Gold foil, 54 mm across and 0.1 thick, must be held by its edge against the copper cathode of a sputter head, in such a way that users can renew it by hand. From its front the cathode is 54 mm across for 2 mm, widens to 56 over the next 1 mm and then has an M56 × 1 thread for 5 mm, up to an insulator 58 mm across. An earthed shield of 62.2 mm bore surrounds this, with a 49 mm mouth in a lip 2.9 mm before the foil's face; the holder's gaps to the shield must be 1.5 to 3 mm, so that no discharge strikes in them, only gold may face the mouth, and the 200 heads a year run without grease in argon at 0.02 mbar and up to 140 °C.

A screwed ring clamps the foil all round and comes off without tools. I turn it from 304L, whose thread runs dry on copper and which expands almost as copper does when the head warms up.

The shield's gaps set the outside. A diameter of 58.5 mm leaves 1.85 mm at the side, and a 1 mm lip leaves 1.9 mm in front. The wall over the thread is then 1.25 mm.

The lip's opening is 52 mm, so it holds 1 mm of the foil's edge. It also lies 1.5 mm behind the rim of the shield's 49 mm mouth, which hides the steel from the ions.

Thin foil slips while the ring is being turned on. A cone narrows from 56.2 to 54.3 mm and leads it back into its seat, with 0.15 mm of play all round.

The ring is 8.5 mm long and ends 0.6 mm short of the insulator, so it tightens on the foil and nothing else.

The part in OpenSCAD (millimetres):

```openscad
// Target ring.

$fn = 192;

CATHODE_THREAD = 56;
TARGET_D = 54;
RING_D = 58.5;
RING_H = 8.5;
RING_MOUTH = 52;
RING_LIP = 1;
RING_SEAT_D = TARGET_D + 0.3;
RING_CONE_FROM = 1.5;
RING_CONE_TO = 3;
RING_THREAD_FROM = 4;
EDGE = 0.5;

module ring() {
    rotate_extrude()
        polygon([
            // outside, with the chamfered lower rim
            [RING_D / 2 - EDGE, 0],
            [RING_D / 2, EDGE],
            [RING_D / 2, RING_H],
            // bore, from the top down
            [CATHODE_THREAD / 2, RING_H],
            [CATHODE_THREAD / 2, RING_THREAD_FROM],
            [(CATHODE_THREAD + 0.2) / 2, RING_THREAD_FROM],
            [(CATHODE_THREAD + 0.2) / 2, RING_CONE_TO],
            [RING_SEAT_D / 2, RING_CONE_FROM],  // leads a foil that has slipped back into its seat
            [RING_SEAT_D / 2, RING_LIP],
            [RING_MOUTH / 2, RING_LIP],
            [RING_MOUTH / 2, 0]
        ]);
}

ring();
```
